This is the body of an air-driven gripper, 600 a year, under 320 g complete, held in a 22 mm split clamp up to 30 mm long or by two M5 cap screws 32 mm apart, with neighbours at 28 mm pitch. Measured up from the clamped end, an M18 x 1 cover reaches 9 mm, with its O-ring in a 19 mm seat; a 16 mm piston with a head 10 mm long strokes 4 mm above it; a 12 mm snap ring sits at 45.4, under a seal retainer; a 7 x 10 x 2.1 rod seal backs on 50.5; and a 7 mm rod runs on to the jaws. Two jaws, together 10 mm thick, sweep 51.8 mm above height 72.5 on 4 x 22 mm pins, 32 mm apart at 84, and bring 27 N m along their travel or 16 N m sideways; M5 fittings feed 7 bar to the rod side.

Aluminium 7075-T6 keeps the mass down, and hard anodising gives the bore and the jaw pocket a wearing surface. At 600 a year the body is sawn from flat bar, turned and milled.

The barrel is 22 mm across and 38 mm long, more than the clamp needs. The cover seat, the bore, the 12 mm gland and a 14 mm long rod guide all open downward, so one chucking keeps them in line. A shoulder at 23 mm stops the piston after 4 mm.

The head is 56 x 23 mm. Its pocket, 52.5 x 10.03 mm and 23.7 mm deep, leaves walls 6.5 mm thick for the pins and side loads, within the 28 mm pitch. Each pin hole passes through both walls, and an M3 hole from the top locks the pin. The M5 ports are in the neck's narrow sides, so that fittings don't meet the next gripper. The mounting holes pass under the pocket's floor.

CAD program (FreeCAD, mm):

```python
"""Body."""

import math
import FreeCAD as App
import Part
from FreeCAD import Vector

M3 = (3, 0.5)
M5 = (5, 0.8)
COVER_THREAD = (18, 1)  # M18x1
EDGE = 0.3  # broken edges and the mouths of holes
BORE = 16  # burnished, anodised and polished to Ra 0.4
ROD_D = 7
STROKE = 4  # of the piston
BARREL_D, BARREL_L = 22, 38  # shank for a 22 mm split clamp, h7 over its coat
THICK = 23
NECK_W, NECK_D, NECK_H = 32.5, 36, 22  # across its flats, over its turned corners, high
HEAD_W, HEAD_D, HEAD_H = 56, 59, 36
HEAD_Z = BARREL_L + NECK_H
TOP_Z = HEAD_Z + HEAD_H
TOP_EDGE = 0.5
POCKET_L, POCKET_R = 52.5, 3.2
PIN_PITCH, PIN_Z = 32, TOP_Z - 12  # the guide line
MOUNT_PITCH, MOUNT_Z = 32, TOP_Z - 29.5
MOUNT_D, MOUNT_CBORE_D, MOUNT_CBORE_DEPTH, MOUNT_SINK_D = 5.5, 9, 3, 6.5  # for ISO 4762 M5 screws
LOCK_Y, LOCK_SINK_D = -8.2, 3.8  # M3 set screws over the guide pins
PORT_Z = BARREL_L + 5  # opening ports, M5x0.8 for standard air fittings
PORT_TAP, PORT_DRILL = 6.3, 7.6  # depths
PORT_SINK_D = 5.5
PASSAGE_D = 2.5  # from each port to its chamber
FINGER_T = 10
PLATE_Z0 = -11.5
SIDE_PLAY = 0.015
FLOOR_GAP = 0.2  # under the plates, which rest on the pocket's floor until the guide pins lift them
POCKET_W, POCKET_DEPTH = FINGER_T + 2 * SIDE_PLAY, TOP_Z - PIN_Z - PLATE_Z0 + FLOOR_GAP
GUIDE_PIN_D = 4
COVER_L = 9  # six turns of thread; its end is the piston's stop
COVER_GROOVE_W = 2
PISTON_HEAD_L = 10
SEAT_D, SEAT_LEAD_L = 19, 0.5  # squeezes the cover's O-ring by a fifth
THREAD_Z, THREAD_DEPTH = COVER_GROOVE_W + (SEAT_D - COVER_THREAD[0]) / 2, COVER_L + 0.5  # for the end cover
MOUTH_D, MOUTH_DEPTH = COVER_THREAD[0] - COVER_THREAD[1], THREAD_DEPTH + 1.5  # the thread runs out here
LEAD_L = 1.5  # lead-in that the piston's seal passes
STOP_Z = COVER_L + PISTON_HEAD_L + STROKE  # shoulder that ends the closing stroke, on 57 mm2 of the piston's head
GLAND_D, GLAND_Z = 12, 47.2  # leads the opening air down to the piston; its conical end seats the stopper ring
STOPPER_D = GLAND_D - 0.1
STOPPER_T = 1.2
SNAP_WIRE = 1
SNAP_GROOVE_W = 1.1
SNAP_PLAY = 0.1  # under the stopper ring
SNAP_Z = GLAND_Z - STOPPER_T - SNAP_PLAY - SNAP_WIRE / 2
SEAL_D = 10
SEAL_H = 2.1
STOPPER_NOSE_L = 0.8
SEAL_Z = GLAND_Z + STOPPER_NOSE_L + SEAL_H + 0.4  # floor of its recess
SEAL_FLOOR_D, SEAL_RUN_OUT = SEAL_D - 0.2, 0.5  # the reamed recess runs out at its floor
GUIDE_Z, THROAT_D = 64.5, 8.5  # the rod guide ends here, in a cone and a wider throat that holds grease
CONE_ANGLE = 118  # of the gland's end and the throat's


def pair(pitch):
    return (-pitch / 2, pitch / 2)


def tap_drill(thread):
    return thread[0] - thread[1]


def drill_point(d, angle=140):
    return d / 2 / math.tan(math.radians(angle / 2))


def turned(points):
    """The solid that a closed (radius, height) outline sweeps about Z."""
    outline = Part.makePolygon([Vector(r, 0, z) for r, z in [*points, points[0]]])
    return Part.Face(outline).revolve(Vector(0, 0, 0), Vector(0, 0, 1), 360)


def mouth(d, sink_d):
    """The room of a 90 degree countersink, below z = 0."""
    return Part.makeCone(sink_d / 2, d / 2, (sink_d - d) / 2, Vector(0, 0, 0), Vector(0, 0, -1))


def port(passage_depth):
    """The room of an M5 air port and its passage, below z = 0."""
    r, core, bore = M5[0] / 2, tap_drill(M5) / 2, PASSAGE_D / 2
    cone_end = PORT_DRILL + drill_point(tap_drill(M5) - PASSAGE_D)
    return turned([(0, 0), (0, -passage_depth), (bore, -passage_depth), (bore, -cone_end), (core, -PORT_DRILL), (core, -PORT_TAP),
                   (r, -PORT_TAP), (r, r - PORT_SINK_D / 2), (PORT_SINK_D / 2, 0)])


def seat_outline():
    """(radius, height) of the O-ring's seat in the barrel's end."""
    return [(SEAT_D / 2 + EDGE, 0), (SEAT_D / 2, SEAT_LEAD_L), (SEAT_D / 2, COVER_GROOVE_W)]


def bore_outline():
    """(radius, height) of the cylinder from the cover's thread to the gland."""
    return [(MOUTH_D / 2, MOUTH_DEPTH), (BORE / 2, MOUTH_DEPTH + LEAD_L), (BORE / 2, STOP_Z), (GLAND_D / 2 + EDGE, STOP_Z), (GLAND_D / 2, STOP_Z + EDGE)]


def gland_cone(d):
    """Height at which the gland's conical end has this diameter."""
    return GLAND_Z + drill_point(STOPPER_D - 2 * EDGE - d, CONE_ANGLE)


def flatted(d, width, height, z):
    """A turned block with flats on four sides, standing on z."""
    block = Part.makeBox(width, THICK, height, Vector(-width / 2, -THICK / 2, z))
    return Part.makeCylinder(d / 2, height, Vector(0, 0, z)).common(block)


def edges_at(shape, z):
    """The edges whose centres lie at this height."""
    return [e for e in shape.Edges if abs(e.CenterOfMass.z - z) < 1e-4]


def placed(shape, position, z_dir):
    """A copy of the shape at the position, with its Z axis along z_dir."""
    return shape.transformed(App.Placement(position, App.Rotation(Vector(0, 0, 1), z_dir)).toMatrix())


floor_z = TOP_Z - POCKET_DEPTH
thread_r = COVER_THREAD[0] / 2
cylinder = turned([(0, 0), *seat_outline(), (thread_r, THREAD_Z), (thread_r, THREAD_DEPTH), (MOUTH_D / 2, THREAD_DEPTH), *bore_outline(),
                   (GLAND_D / 2, gland_cone(GLAND_D)), (SEAL_D / 2, gland_cone(SEAL_D)), (SEAL_D / 2, SEAL_Z - SEAL_RUN_OUT), (SEAL_FLOOR_D / 2, SEAL_Z),
                   (ROD_D / 2, SEAL_Z), (ROD_D / 2, GUIDE_Z), (THROAT_D / 2, GUIDE_Z + drill_point(THROAT_D - ROD_D, CONE_ANGLE)), (THROAT_D / 2, floor_z), (0, floor_z)])
air_port = port(NECK_W / 2)
pin_mouth, lock_mouth = mouth(GUIDE_PIN_D, GUIDE_PIN_D + 2 * EDGE), mouth(M3[0], LOCK_SINK_D)
cbore_mouth, mount_mouth = mouth(MOUNT_CBORE_D, MOUNT_CBORE_D + 2 * EDGE), mouth(MOUNT_D, MOUNT_SINK_D)

# Neck and head: turned, with flats on four sides
neck = flatted(NECK_D, NECK_W, NECK_H, BARREL_L)
neck = neck.makeChamfer(EDGE, edges_at(neck, BARREL_L))
head = flatted(HEAD_D, HEAD_W, HEAD_H, HEAD_Z)
head = head.makeChamfer(TOP_EDGE, edges_at(head, TOP_Z))
barrel = Part.makeCylinder(BARREL_D / 2, BARREL_L)
barrel = barrel.makeChamfer(EDGE, edges_at(barrel, 0))
body = neck.fuse(head).fuse(barrel).removeSplitter()

# Jaw pocket
pocket = Part.makeBox(POCKET_L, POCKET_W, POCKET_DEPTH, Vector(-POCKET_L / 2, -POCKET_W / 2, floor_z))
pocket = pocket.makeFillet(POCKET_R, edges_at(pocket, floor_z + POCKET_DEPTH / 2))
body = body.cut(pocket)
rim = [e for e in edges_at(body, TOP_Z)
       if abs(e.CenterOfMass.x) < POCKET_L / 2 + EDGE and abs(e.CenterOfMass.y) < POCKET_W / 2 + EDGE]
body = body.makeChamfer(EDGE, rim)

# Cylinder, gland, rod guide and snap ring groove
body = body.cut(cylinder)
body = body.cut(Part.makeCylinder((GLAND_D + SNAP_WIRE) / 2, SNAP_GROOVE_W, Vector(0, 0, SNAP_Z - SNAP_WIRE / 2)))

# An opening port on each side of the neck
for x in pair(NECK_W):
    body = body.cut(placed(air_port, Vector(x, 0, PORT_Z), Vector(x, 0, 0)))

# Guide pin holes through both walls
for x in pair(PIN_PITCH):
    body = body.cut(Part.makeCylinder(GUIDE_PIN_D / 2, THICK, Vector(x, -THICK / 2, PIN_Z), Vector(0, 1, 0)))
    for y in pair(THICK):
        body = body.cut(placed(pin_mouth, Vector(x, y, PIN_Z), Vector(0, y, 0)))

# Set screw holes down to the pins
for x in pair(PIN_PITCH):
    body = body.cut(Part.makeCylinder(M3[0] / 2, TOP_Z - PIN_Z, Vector(x, LOCK_Y, PIN_Z)))
    body = body.cut(lock_mouth.translated(Vector(x, LOCK_Y, TOP_Z)))

# Mounting holes
for x in pair(MOUNT_PITCH):
    front = Vector(x, -THICK / 2, MOUNT_Z)
    body = body.cut(Part.makeCylinder(MOUNT_D / 2, THICK, front, Vector(0, 1, 0)))
    body = body.cut(Part.makeCylinder(MOUNT_CBORE_D / 2, MOUNT_CBORE_DEPTH, front, Vector(0, 1, 0)))
    body = body.cut(placed(cbore_mouth, front, Vector(0, -1, 0)))
    for y, way in ((MOUNT_CBORE_DEPTH - THICK / 2, -1), (THICK / 2, 1)):
        body = body.cut(placed(mount_mouth, Vector(x, y, MOUNT_Z), Vector(0, way, 0)))

result = body.removeSplitter()
Part.show(result)
```
